Each upper door of a delivery robot's locker needs a ring that keeps rain out, yet lets a hand shut the door with less than 40 N at the latch; four doors a robot make 600 a year. From the hinge line and the door's mid-height, the opening runs from 19 to 338 mm across and 99 mm up and down, with flat frame all round it, 7.5 mm from the shut door's inner face. On the door, an inner pan fills 28 to 331 mm across and ±97 mm in height, 7.6 mm screw heads stand 20 mm from the hinge line, the rim's fold ends 2.5 mm from that line, and a latch part begins at 352 mm.

The ring has to thread between things already on the door. On the hinge side it runs from 4.5 to 14.5 mm, inside the folded rim and clear of the screw heads. On the latch side it runs from 337 to 347 mm, short of the latch part; 1 mm of it hangs over the opening and the rest meets the frame. Above and below it lies 102.5 to 112.5 mm from mid-height.

I choose soft sponge, 10.5 mm thick and 10 mm wide. The 7.5 mm gap squeezes it by 3 mm, enough to follow a door that sits a little out of true. At about 5 kPa over some 11,000 mm² it pushes with 55 N, of which the latch side feels about half.

The outer corners have a 13 mm radius so the strip keeps its width round the bend. At 600 a year a steel-rule die pays, and one stroke cuts the ring whole, with no joint to leak.

CAD program (CadQuery, mm):

```python
"""Upper seal."""

import cadquery as cq

LOCKER_FRONT = -485
LOCKER_REAR = 415
SKIN = 1.52
LOCKER_L = LOCKER_REAR - LOCKER_FRONT
DOOR_X = 349
DOOR_ROWS = ((719, 1082), (1091, 1323))
POST_HALF = 45
HINGE_X = 354.5
HINGE_IN = 32
HINGE_OUT = HINGE_X - DOOR_X
DOOR_W = LOCKER_L / 2 - HINGE_IN - 1 - POST_HALF

DOOR_HS = [high - low for low, high in DOOR_ROWS]
SEAL, SEAL_W = 10.5, 10  # soft EPDM foam of about 5 kPa, squeezed to 7.5 by some 27 N at the latch
SEAL_PLANE = cq.Plane.YZ(origin=(-HINGE_OUT - SKIN - SEAL, 0, 0))


def seal_block(row, inset):
    half, near, far, radius = DOOR_HS[row] / 2 - 3.5 - inset, 4.5 + inset, DOOR_W - 25 - inset, 13 - inset
    return (
        cq.Workplane(SEAL_PLANE)
        .center((near + far) / 2, 0)
        .rect(far - near, 2 * half)
        .extrude(SEAL)
        .edges("|X")
        .fillet(radius)
    )


def door_seal(row):
    return seal_block(row, 0).cut(seal_block(row, SEAL_W))


def make_upper_seal():
    return door_seal(1)


result = make_upper_seal()
```
